A drone's arm folds up for transport. In flight this pin locks it; the crew removes it by hand, in gloves, to fold the arm.

Depths along the pin, from the clevis's outer face:
- near cheek 0 to 9.9 mm, the arm's lug 11 to 59, far cheek 60.1 to 70
- 12 mm bore through all three, to depth 69
- M10 × 1 thread from 70 to 80

Further requirements:
- The lug pushes sideways with 5.7 kN at full thrust. Nothing loads the pin lengthwise.
- It must not shake loose. A sprung 2.5 mm ball stands 0.45 mm out of the outer face, 10 mm from the axis.
- A cover passes 15 mm from the axis beside the grip.
- Rain, pesticide and grit.
- 800 a year.

Threads make poor bearings, so a plain 11.9 mm shank runs through the near cheek and the lug and 5.5 mm into the far cheek. A 3 mm taper then leads into the M10 × 1 end, which only keeps the pin home.

Each side takes 2.87 kN, or 26 MPa in shear. Bending is worse. With the load 5 mm inside the lug's edge, the near side sees 2.87 kN × 11 mm = 32 N·m, about 190 MPa. Spread evenly along the lug, it would give about 300. Stainless 303 yields at 240, so this needs a load test.

303 turns freely and needs no coating that grit would wear off. The pin is turned from bar, with a knurled head 26 mm across and 12 mm high that clears the cover by 2 mm. Six 2 mm holes on a 10 mm radius catch the ball every sixth of a turn.

The part in build123d (millimetres):

```python
"""Lock pin. The clevis's outer face is z = 0, and depths run toward -z. Its plain shank bears in both cheeks and the arm's lug; the thread only keeps it home. A plunger clicks into the holes of its knurled head, so that it can't shake loose."""

from build123d import *

BRACKET_W = 70
FORK_W = 50.2
PIN_D = 12
LOCK_HEAD, LOCK_PLAY, LOCK_THREAD = (26, 12), 0.1, (10, 1)
LOCK_BOSS, LOCK_SEAT, LOCK_TAPER = (20, 10), 5.5, 3  # the shank sits in the far cheek, and the thread in a boss beyond it
CLICK_R = 10
CLICKS = 6
CLICK_D = 2
Z = Vector(0, 0, 1)


def turned(point, angle):
    return tuple(Vector(*point).rotate(Axis.Z, angle))[:2]


def half_section(points):
    """A sketch of (radius, z) points, to revolve about z."""
    with BuildSketch(Plane.XZ) as sketch:
        with BuildLine():
            Polyline(*points, close=True)
        make_face()
    return sketch.sketch


def rod(d, start, along, length, mode=Mode.ADD):
    with Locations(Plane(Vector(start), z_dir=along)):
        Cylinder(d / 2, length, align=(Align.CENTER, Align.CENTER, Align.MIN), mode=mode)


def hole(d, start, along, length):
    rod(d, start, along, length, Mode.SUBTRACT)


LOCK_L = BRACKET_W + LOCK_BOSS[1]
LOCK_SHANK = (BRACKET_W + FORK_W) / 2 + LOCK_SEAT
LOCK_STUD = LOCK_SHANK + LOCK_TAPER
LOCK_PIN = [(0, -LOCK_L), (LOCK_THREAD[0] / 2 - 0.8, -LOCK_L), (LOCK_THREAD[0] / 2, 0.8 - LOCK_L), (LOCK_THREAD[0] / 2, -LOCK_STUD), ((PIN_D - LOCK_PLAY) / 2, -LOCK_SHANK),
            ((PIN_D - LOCK_PLAY) / 2, 0), (LOCK_HEAD[0] / 2 - 0.5, 0), (LOCK_HEAD[0] / 2, 0.5), (LOCK_HEAD[0] / 2, LOCK_HEAD[1] - 1), (LOCK_HEAD[0] / 2 - 1, LOCK_HEAD[1]), (0, LOCK_HEAD[1])]
CLICK_HOLES = [turned((0, CLICK_R), 360 / CLICKS * i) for i in range(CLICKS)]

with BuildPart() as pin:
    revolve(half_section(LOCK_PIN), Axis.Z)
    for x, y in CLICK_HOLES:
        hole(CLICK_D, (x, y, 0), Z, LOCK_HEAD[1])

result = pin.part
```
